This link joins shoulder and elbow of a six-axis arm, on one side only. Take the centre of J2's output face as datum, with J3's output face in the same plane, 400 mm up.

J2's output has an 80 mm spigot, eight M8 on 62 mm and a 6 mm dowel on the same circle. J3's has 63 mm, eight M6 on 47 and a 4 mm dowel. A steel ring 3 mm thick goes under the screws' heads, 77 mm across at J2 and 59 at J3. The reducers' fixed flanges, 138 and 107 mm across, begin 30 and 26 mm behind that plane, and their screws' heads stand 6 and 5 mm out from them; the shoulder's face is 45 mm behind it, the elbow's 38. Each flange carries a padded stop block, which points away from the other joint at mid-range and is to be met about 90° to either side, 62 mm from J2's axis (26 kN) and 47 mm from J3's (14 kN). The pads lie 10 to 22 mm behind the plane at J2, and 11 to 19 at J3.

A 25 mm conduit runs up the outer side, 47 mm out from the plane, on clips with M4 screws 185 and 250 mm up, 21 mm to one side. A screwed cover goes over it.

Both dowels lie on the side of the clips' screws, square to the line of the joints. So does, at each joint's zero, a 4 mm notch in the rim of shoulder and elbow: a gauge plate drops into it and into one in this link.

J2 peaks at 433 N m in the plane of swing, and 253 N m tilts the arm sideways. We build 300 a year.

I make it an open channel, sand-cast in A356 and milled on both sides. The open side faces out, where the cover closes it, so it needs no core.

At the waist it is 92 mm wide and 50 deep, with an 8 mm floor. J2's peak gives about 433,000/44,000 = 10 MPa there and the sideways tilt about 20. A blow on J2's stop gives at most 26,000 x 62/44,000 = 37, so stiffness decides. Five diagonal ribs, 20 mm high, brace the open channel against twist.

The round hubs reach back over the reducers' flanges and stop 2 mm short of shoulder and elbow. Each bears on its reducer through a 12 mm web with a 2 mm deep pilot.

The stops meet lugs cast inside the hubs, 22 mm wide. On its root alone J2's would see 26,000/(22 x 12.3) = 96 MPa of shear, and the push, 14 mm up, would bend it at 26,000 x 14/(12.3 x 22²/6) = 367 MPa. A356, hardened to T6, yields at about 165, so the lug needs the hub's wall, to which it is joined over its full height of 20.5 mm. Root and wall together hold it: the slant between their edges, 22 x 23.9 mm, is sheared at 26,000/(22 x 23.9) = 49 MPa, and the push, which passes 3.8 mm from it, bends it at 26,000 x 3.8/(23.9 x 22²/6) = 51. Together that counts as √(51² + 3 x 49²) = 99 MPa, against the 165.

M4 bosses along the rim take cover and clips. A plugged M6 hole in each hub lets grease in.

With parallel sides the ribs and the M4 bosses would tear the sand. They have 1.5° of draft, which makes their feet up to 0.5 and 1.2 mm a side wider than their tops.

CAD program (CadQuery, mm):

```python
"""Upper arm. The origin lies on J2's axis, 111 mm behind its output face; J3 lies up z, and the open side faces -y."""

import math
import cadquery as cq

UPPER_ARM = 400
RANGE = {"J2": (-80, 98), "J3": (-95, 80)}
DRAFT = 1.5
SLOPE = math.tan(math.radians(DRAFT))
STOCK = 2.5  # on cast faces that are machined
LEAD = 0.5  # chamfer at seats and spigots
SLIP = 0.05
PILOT_DEPTH = 2  # of the recess that centres a link on its reducer
COARSE = {4: 0.7}
CLEARANCE = {6: 6.6, 8: 9}
HEAD = {6: 10, 8: 13}  # ISO 4762
DRILL_POINT = math.tan(math.radians(20)) / 2  # of a 140 degree drill, times its diameter

# Strain-wave units. case and out are (bolt circle, count, thread)
WAVE_32 = dict(outer=138, body=113, length=62, flange=(17, 32), case=(125, 12, 6), output=80, out=(62, 8, 8))
WAVE_25 = dict(outer=107, body=86, length=52, flange=(14, 26), case=(96, 10, 5), output=63, out=(47, 8, 6))
DOWEL_LENGTH = {4: 10, 6: 12}
OUTPUT_DOWELS = {"J2": (6, 31), "J3": (4, 23.5)}
NOTCH, NOTCH_DEPTH, NOTCH_REACH = 4, 2.5, 24
STOP_SCREWS = {"J2": (7, 3), "J3": (1, 2)}  # the first of the case screws that hold the block, and how many do
STOP_LUG = 22
STOP_TRACK = 16
SHOULDER_FACE = -66
ARM_INNER, ARM_RIM, ARM_WAIST, ARM_HUBS, ARM_GAP, ARM_SWEEP = -90, -140, 46, (77, 61), 2, 220
ARM_WEB, ARM_FLOOR, ARM_POCKET, ARM_RIB = 12, 8, (55, 42, 35), 6
SPINE_SCREWS = (24, -43), (29, 150), (29, 285), (23, 430)
CLIPS = (185, 250)
CLIP_SCREW = 21
BARREL_FACE = -73


def level(y, z=0, angle=90):
    """The plane that looks along +y from that height. Its x axis lies at the angle from +x toward +z."""
    a = math.radians(angle)
    return cq.Plane(origin=(0, y, z), xDir=(math.cos(a), 0, math.sin(a)), normal=(0, 1, 0))


def polar(radius, angle):
    return radius * math.cos(math.radians(angle)), radius * math.sin(math.radians(angle))


def spin(profile, x=0, y=0, z=0):
    """Revolves the corners (radius, height) about the line along y through that point."""
    return cq.Workplane("XY", origin=(x, y, z)).polyline(profile).close().revolve(360, (0, 0, 0), (0, 1, 0))


def drafted(outline, on, height, draft):
    """Lofts an outline, drawn by outline(workplane, inset), up the plane's normal."""
    ends = []
    for h in (0, height):
        plane = cq.Plane(on.origin + on.zDir * h, on.xDir, on.zDir)
        ends.append(outline(cq.Workplane(plane), h * math.tan(math.radians(draft))).val())
    return cq.Workplane(obj=cq.Solid.makeLoft(ends, True))


def rounded_box(u, v, length, width, radius):
    return lambda on, inset: on.center(u, v).rect(length - 2 * radius, width - 2 * radius).offset2D(radius - inset)


def dog_bone(r0, r1, waist, length, sweep):
    """Two round ends, length apart, that run into a straight waist through hollow arcs of radius sweep."""

    def outline(on, inset):
        a, b, w, s = r0 - inset, r1 - inset, waist - inset, sweep + inset
        lean0, lean1 = math.acos((w + s) / (a + s)), math.acos((w + s) / (b + s))
        v0, v1 = (a + s) * math.sin(lean0), length - (b + s) * math.sin(lean1)
        foot0 = a * math.sin(lean0), a * math.cos(lean0)
        foot1 = length - b * math.sin(lean1), b * math.cos(lean1)
        mid0 = v0 - s * math.sin(lean0 / 2), w + s - s * math.cos(lean0 / 2)
        mid1 = v1 + s * math.sin(lean1 / 2), w + s - s * math.cos(lean1 / 2)
        return (
            on.moveTo(v0, -w)
            .lineTo(v1, -w)
            .threePointArc((mid1[0], -mid1[1]), (foot1[0], -foot1[1]))
            .threePointArc((length + b, 0), foot1)
            .threePointArc(mid1, (v1, w))
            .lineTo(v0, w)
            .threePointArc(mid0, foot0)
            .threePointArc((-a, 0), (foot0[0], -foot0[1]))
            .threePointArc((mid0[0], -mid0[1]), (v0, -w))
            .close()
        )

    return outline


def blind_hole(d, depth, pilot, drilled, x, y, z, way):
    """A tapped or reamed hole that runs along +y or -y (way). depth is that of the full diameter."""
    tip = drilled + pilot * DRILL_POINT
    profile = [(0, 0), (d / 2, 0), (d / 2, depth), (pilot / 2, depth), (pilot / 2, drilled), (0, tip)]
    return spin([(r, way * h) for r, h in profile], x, y, z)


def stop_angle(joint, w):
    """Where the block's middle lies on the reducer's flange."""
    first, screws = STOP_SCREWS[joint]
    return (first + screws / 2) * 360 / w["case"][1]


def lug_track(w):
    """The room for the stop block, from one side of the lug round to the other: its middle radius, and the angle from the lug to the centres of its round ends."""
    radius = (w["outer"] + 2.6 - STOP_TRACK) / 2
    return radius, math.degrees(math.asin((STOP_LUG + STOP_TRACK) / 2 / radius))


OUTPUT_Y = SHOULDER_FACE - WAVE_32["length"] + WAVE_32["flange"][0]  # the same for both reducers
ARM_JOINTS = (
    ("J2", WAVE_32, 0, SHOULDER_FACE - ARM_GAP, ARM_HUBS[0]),
    ("J3", WAVE_25, UPPER_ARM, BARREL_FACE - ARM_GAP, ARM_HUBS[1]),
)
LUG_ANGLES = (
    stop_angle("J2", WAVE_32) - 180 + sum(RANGE["J2"]) / 2,
    stop_angle("J3", WAVE_25) + 180 - sum(RANGE["J3"]) / 2,
)
LUG_TOPS = [face + ARM_GAP - (w["flange"][1] - w["flange"][0]) - w["case"][2] - 1.5 for _, w, _, face, _ in ARM_JOINTS]
ARM_HOLES = [(side * u, v) for u, v in SPINE_SCREWS for side in (1, -1)] + [(CLIP_SCREW, z) for z in CLIPS]


def arm_body():
    top = ARM_RIM - STOCK
    outline = dog_bone(ARM_HUBS[0] - 2, ARM_HUBS[1] - 2, ARM_WAIST, UPPER_ARM, ARM_SWEEP)
    body = drafted(outline, level(top), ARM_INNER - top, DRAFT).faces(">Y").edges().fillet(10)
    for _, w, z, face, radius in ARM_JOINTS:
        length, floor, inner = face + STOCK - top, OUTPUT_Y + PILOT_DEPTH + STOCK - top, w["outer"] / 2 - 1
        hub = spin([(0, 0), (radius, 0), (radius - length * SLOPE * 0.75, length), (0, length)], 0, top, z)
        cavity = spin([(0, floor), (inner - 1.5, floor), (inner, length), (0, length)], 0, top, z)
        body = body.union(hub).cut(cavity.faces("<Y").edges().fillet(3))
    for (_, w, z, _, _), lug_top, angle in zip(ARM_JOINTS, LUG_TOPS, LUG_ANGLES):
        u0, u1 = w["body"] / 2 - 2, w["outer"] / 2 + 1.5
        width, base = STOP_LUG + STOP_TRACK + 2, OUTPUT_Y + PILOT_DEPTH
        lug = rounded_box((u0 + u1) / 2, 0, u1 - u0, width, 3)
        body = body.union(drafted(lug, level(base, z, angle), lug_top + STOCK - base, 2))
    return body


def arm_room():
    top, web, floor = ARM_RIM - STOCK, OUTPUT_Y - ARM_WEB - STOCK, ARM_INNER - ARM_FLOOR
    start, end, half = ARM_HUBS[0] + 2, UPPER_ARM - ARM_HUBS[1] - 2, ARM_POCKET[2] - 1
    zigzag = [(start + (end - start) * k / 5, half * (-1) ** k) for k in range(6)]

    pocket = dog_bone(*ARM_POCKET, UPPER_ARM, ARM_SWEEP)
    room = drafted(pocket, level(top), web - top, 2).faces(">Y").edges().fillet(3)
    deep = rounded_box((start + end) / 2, 0, end - start, 2 * half, 10)
    room = room.union(drafted(deep, level(web - 4), floor - web + 4, 2).faces(">Y").edges().fillet(5))

    # ribs and bosses widen toward the floor, for draft
    for (v0, u0), (v1, u1) in zip(zigzag, zigzag[1:]):
        stretch = math.hypot(v1 - v0, u1 - u0) / abs(u1 - u0)

        def rib(on, inset):
            s = ARM_RIB * 0.6 - inset * stretch
            return on.polyline([(v0 - s, u0), (v1 - s, u1), (v1 + s, u1), (v0 + s, u0)]).close()

        room = room.cut(drafted(rib, level(floor - 20), 20, -DRAFT))
    for x, z in ARM_HOLES:
        height = floor - top
        room = room.cut(spin([(0, 0), (7, 0), (7 + height * SLOPE, height), (0, height)], x, top, z))
    return room


arm = arm_body().cut(arm_room())
arm = arm.cut(cq.Workplane("XZ", origin=(0, ARM_RIM, 0)).rect(1200, 1200).extrude(60))

for (joint, w, z, face, radius), lug_top, angle in zip(ARM_JOINTS, LUG_TOPS, LUG_ANGLES):
    # the hub's face, and the seats for the reducer's skirt, body and output
    skirt, body, pilot = (w["outer"] + 3) / 2, (w["body"] + 3) / 2, w["output"] / 2
    shelf = OUTPUT_Y + PILOT_DEPTH
    arm = arm.cut(
        spin(
            [
                (0, face + 10),
                (radius + 5, face + 10),
                (radius + 5, face),
                (skirt + LEAD, face),
                (skirt, face - LEAD),
                (skirt, lug_top),
                (body, lug_top),
                (body, shelf),
                (pilot + LEAD, shelf),
                (pilot, shelf - LEAD),
                (pilot, OUTPUT_Y),
                (0, OUTPUT_Y),
            ],
            z=z,
        )
    )

    # the seat for the screws' heads
    pitch_circle, count, thread = w["out"]
    heads = cq.Workplane(level(OUTPUT_Y - ARM_WEB - STOCK - 1, z))
    arm = arm.cut(heads.circle((pitch_circle + HEAD[thread] + 3) / 2).extrude(STOCK + 1))

    # the track of the stop block
    track, end = lug_track(w)
    r = STOP_TRACK / 2
    cap_u, cap_v = (a + b for a, b in zip(polar(track, end), polar(r, end - 90)))
    slot = (
        cq.Workplane(level(lug_top, z, angle))
        .moveTo(*polar(track + r, end))
        .threePointArc((-track - r, 0), polar(track + r, -end))
        .threePointArc((cap_u, -cap_v), polar(track - r, -end))
        .threePointArc((r - track, 0), polar(track - r, end))
        .threePointArc((cap_u, cap_v), polar(track + r, end))
        .close()
        .extrude(shelf - lug_top)
    )
    arm = arm.cut(slot)

    # output screws, grease hole and dowel
    output = cq.Workplane(level(OUTPUT_Y, z))
    arm = arm.cut(
        output.polarArray(pitch_circle / 2, 180 / count, 360, count).circle(CLEARANCE[thread] / 2).extrude(-ARM_WEB - 4)
    )
    arm = arm.cut(cq.Workplane(level(OUTPUT_Y, z)).circle(6 / 2).extrude(-ARM_WEB - 3))
    d, dowel_radius = OUTPUT_DOWELS[joint]
    depth = DOWEL_LENGTH[d] / 2 + 0.5
    arm = arm.cut(blind_hole(d + SLIP, depth, d - 0.2, depth + 1, dowel_radius, OUTPUT_Y, z, -1))

    # the zero mark
    root = radius - 1 - NOTCH_DEPTH
    mark = cq.Workplane("XZ", origin=(root + NOTCH_REACH / 2, face + 1, z))
    arm = arm.cut(mark.slot2D(NOTCH_REACH, NOTCH).extrude(NOTCH + 1))

# tapped holes for the cover and the clips
for x, z in ARM_HOLES:
    arm = arm.cut(blind_hole(4, 10, 4 - COARSE[4], 10 + 2 * COARSE[4], x, ARM_RIM, z, 1))

result = arm
```
